Two small antennas stand on a stainless shelf on a buoy's mast, among signal lamps 106 mm tall. Each needs a pedestal that brings its top at least 20 mm above the lamps. An antenna is 45 mm high or more and screws down on an M24 x 1.5 stud, 28 mm long; one of the two has a 5 mm lead out of the stud's end. The shelf is 6.35 mm thick with a 25 mm hole under the pedestal, which is welded on over it. Under that one, a rubber bush for a 25 mm hole is pushed in 11 mm deep from below. Spray and sun all year; 12 a year.

One antenna's lead leaves through its stud, so the pedestal must be hollow all the way, and both are made alike. Stainless bar of 38.1 mm, faced to 85 mm and drilled through, needs only simple lathe work and welds straight to the shelf. With a 45 mm antenna the top comes to 130 mm, 24 mm above the lamps.

The through hole is 22.5 mm, the core size of the thread, so the same hole is tapped from the top. The thread runs 31 mm deep, and the 28 mm stud seats on its shoulder before it reaches the end. About 7 mm of wall remains round it.

At the foot the hole opens to 25 mm for 10 mm. The bush passes the shelf and still reaches 4.6 mm into the stand, so it needs that room.

The model, in FreeCAD:

```python
"""Antenna stand."""

import FreeCAD as App
import Part
from FreeCAD import Vector

FINE = 1.5  # pitch of the antenna's stud thread
STUD_THREAD = 24
STUD_DEPTH = 31
CABLE_HOLE = 25
STAND_D = 38.1
STAND_L = 85
STAND_RECESS = 10  # for a cable bush

STAND_BORE = STUD_THREAD - FINE

stand = Part.makeCylinder(STAND_D / 2, STAND_L)
stand = stand.cut(Part.makeCylinder(STAND_BORE / 2, STAND_L))
stand = stand.cut(Part.makeCylinder(CABLE_HOLE / 2, STAND_RECESS))
stand = stand.cut(Part.makeCylinder(STUD_THREAD / 2, STUD_DEPTH, Vector(0, 0, STAND_L - STUD_DEPTH)))

result = stand.removeSplitter()
Part.show(result)
```
